This horizontal plate tops a robot's frame and carries its neck, pan motor and body shells. Datum: the neck axis; angles run anticlockwise from the right, seen from above, with 90° at the back.

- Below: three M5 uprights at radius 90 mm, at 30°, 150° and 270°.
- Neck support: a 65.8 mm spigot from below, and four M5 on an 80 mm circle at 45° and every 90°.
- Gearmotor below: axis 78 mm behind the datum, 22 mm pilot, four M3 on a 31 mm square.
- Four M4 posts above: radius 75 mm, at −18°, 54°, 126° and 198°.
- M8 sensor: radius 73 mm, at −33°.
- M4 bracket screws: 104 mm to each side, 24 and 38 mm back; also at radii 98.5 and 112.5 mm, at 62° and 118°.
- Shell ribs rest on top from 102 mm outward on each side.
- Room: radius 129 mm, and 115 mm to each side.
- Load: 50 N horizontally from any side, 374 mm above.

Everything here meets one plane, so a flat plate does the job: 5 mm aluminium 5052, laser-cut.

The outline is a 252 mm circle trimmed to 228 mm wide. That clears the ribs at the sides and still leaves 12 mm of plate under their lugs. A 66 mm centre hole locates the neck support's spigot, and a 22.2 mm hole locates the motor's pilot, so the gear centres are set in one cut.

The laser cuts the 5.5 mm holes and larger. The 3.4 and 4.5 mm holes are narrower than the plate is thick, so they are drilled in a jig.

The side load makes 18.7 N·m. Over the 135 mm between the front upright and the rear pair that is 139 N, acting 62 mm from the neck's front screws. Even if only a 100 mm strip carried it, that would be about 20 MPa, a tenth of the yield strength.

The model, in FreeCAD:

```python
"""Top plate."""

import math

import FreeCAD as App
import Part
from FreeCAD import Vector

SIDES = (1, -1)
CLEAR = {3: 3.4, 4: 4.5, 5: 5.5}
BODY_WALL = 3.2
NECK_Z = 1106
BODY = 89, ((256, 277), (246, 402), (226, 509), (160, 807), (95, NECK_Z))
RIB_T = 12
RIB_SCREW_X = 104
UPRIGHT_R = 90
UPRIGHT_ANGLES = (270, 30, 150)
TOP_Z, TOP_T, TOP_D, TOP_W = 916, 5, 252, 228
BRACKET_FEET = (18, 32)
BRACKET_TAP_Z = 42
BRACKET_LEAN = 13
TOP_BRACKET_ANGLES = (62, 118)
PAN_MODULE = 1
PAN_TEETH = 120
PINION_TEETH = 36
PAN_CENTRES = PAN_MODULE * (PAN_TEETH + PINION_TEETH) / 2
FLANGE_CIRCLE = 80
MOTOR_PITCH = 31
MOTOR_PILOT = 22
POST_R = 75
POST_ANGLES = (-18, -162, 54, 126)
PAN_SWITCH_R = 73
PAN_SWITCH_ANGLE = -33


def polar(radius, angle):
    return radius * math.cos(math.radians(angle)), radius * math.sin(math.radians(angle))


def ring(radius, count, start=45):
    return [polar(radius, start + 360 * k / count) for k in range(count)]


def grid(pitch, centre=(0, 0)):
    """The corners of a square hole pattern."""
    return [(centre[0] + x * pitch / 2, centre[1] + y * pitch / 2) for x in SIDES for y in SIDES]


def radius_at(profile, z):
    """The radius at height z of a profile, which is a chain of tangent arcs."""
    heading, points = Vector(*polar(1, profile[0]), 0), profile[1]
    for start, end in zip(points, points[1:]):
        chord = Vector(end[0] - start[0], end[1] - start[1], 0)
        normal = Vector(-heading.y, heading.x, 0)
        radius = chord.dot(chord) / (2 * chord.dot(normal))  # positive when the arc bends inwards
        if start[1] <= z <= end[1]:
            centre = Vector(start[0], start[1], 0) + normal * radius
            return centre.x + math.copysign(math.sqrt(radius ** 2 - (z - centre.y) ** 2), radius)
        heading = chord * (2 * heading.dot(chord) / chord.dot(chord)) - heading
    raise ValueError("z is outside the profile")


def wall_bracket_radius(z, lean, gap):
    """Where a bracket that leans and hangs under the top plate has its corner; gap is the wall's curve over the leg."""
    out_z, out_x = polar(BRACKET_TAP_Z, lean)
    wall_x, wall_z = polar(BODY_WALL + gap, lean)
    return radius_at(BODY, z - out_z + wall_z) - out_x - wall_x


def drill(spots, d):
    """Cylinders that go right through the plate."""
    return [Part.makeCylinder(d / 2, TOP_T + 2, Vector(x, y, -1)) for x, y in spots]


UPRIGHTS = [polar(UPRIGHT_R, a) for a in UPRIGHT_ANGLES]
TOP_BRACKET_R = wall_bracket_radius(TOP_Z, BRACKET_LEAN, 0.3)
TOP_BRACKET_SCREWS = [(s * RIB_SCREW_X, RIB_T / 2 + x) for s in SIDES for x in BRACKET_FEET]
TOP_BRACKET_SCREWS += [polar(TOP_BRACKET_R - x, a) for a in TOP_BRACKET_ANGLES for x in BRACKET_FEET]
POSTS = [polar(POST_R, a) for a in POST_ANGLES]
FLANGE_SCREWS = ring(FLANGE_CIRCLE / 2, 4)

blank = Part.makeCylinder(TOP_D / 2, TOP_T).common(
    Part.makeBox(TOP_W, TOP_D + 2, TOP_T, Vector(-TOP_W / 2, -TOP_D / 2 - 1, 0)))

holes = [
    *drill([(0, 0)], 2 * 33),
    *drill([(0, PAN_CENTRES)], MOTOR_PILOT + 0.2),
    *drill(UPRIGHTS + FLANGE_SCREWS, CLEAR[5]),
    *drill([polar(PAN_SWITCH_R, PAN_SWITCH_ANGLE)], 2 * 4.2),
    *drill(grid(MOTOR_PITCH, (0, PAN_CENTRES)), CLEAR[3]),
    *drill(POSTS + TOP_BRACKET_SCREWS, CLEAR[4]),
]

result = blank.cut(holes)
Part.show(result)
```
